A router spindle has an aluminium water jacket whose open ring channels need a closing outer skin, and a split bracket bored 125 mm clamps on that skin. From the jacket's front face, the jacket has a collar of 123.2 mm for the first 2 mm, then measures 121.03 mm up to its end at 214 mm; O-rings of 2 mm cord sit in 118 mm grooves at 22 and 187 mm, with the channels between them. A 120.7 mm flange continues to 226 mm, where a rear cap of 124.6 mm begins. The water is inhibited and is tested at 6 bar, and a stator shrunk into the jacket later spreads it slightly. We need 2,000 a year.

The skin must seal, stay round under a clamp and not rust, so I turn it from stainless 304 tube and hone the bore. Outside 125 and bore 121 leave a 2 mm wall; at 6 bar the hoop stress is 0.6 × 60.5 / 2 = 18 N/mm². The bore is 0.03 mm smaller than the jacket, so it is shrunk on hot.

The front end is opened to 123.4 mm for 2 mm. It slips over the collar, which stops the hot sleeve in the right place. Behind that, the bore narrows from 122.6 to 121 mm over 3 mm, about 15 degrees. The O-rings stand at about 122 mm before they are squeezed, so this cone gathers them in without cutting them.

The length is 225.8 mm. That leaves a 0.2 mm seam to the rear cap, so the cap seats on the flange and not on the sleeve. The spread from the stator raises the stress to an estimated 150 N/mm² cold, still to be tested.

The part in CadQuery (millimetres):

```python
"""Sleeve."""

import cadquery as cq

BODY_D, BODY_L = 125, 298
SEAM = 0.2  # the smallest chamfers and gaps
CAP_L = 21
FLANGE_L = 17
JACKET_AT = CAP_L + FLANGE_L
REAR_CAP_L = 34
REAR_CAP_AT = BODY_L - REAR_CAP_L
SLEEVE_BORE, SLEEVE_L = 121, REAR_CAP_AT - JACKET_AT - SEAM
COLLAR_D, COLLAR_L = 123.2, 2  # stops the hot sleeve
SLEEVE_MOUTH, SLEEVE_LEAD = 122.6, 3  # 15 degree lead-in for the O-rings

recess = COLLAR_D + SEAM
sleeve = (
    cq.Workplane("XZ")
    .polyline([
        (recess / 2, 0),
        (BODY_D / 2, 0),
        (BODY_D / 2, SLEEVE_L),
        (SLEEVE_BORE / 2, SLEEVE_L),
        (SLEEVE_BORE / 2, COLLAR_L + SLEEVE_LEAD),
        (SLEEVE_MOUTH / 2, COLLAR_L),
        (recess / 2, COLLAR_L),
    ])
    .close()
    .revolve(360, (0, 0, 0), (0, 1, 0))
    .faces(">Z").edges().chamfer(SEAM)
    .faces("<Z").edges(cq.selectors.RadiusNthSelector(-1)).chamfer(SEAM)
)

result = sleeve
```
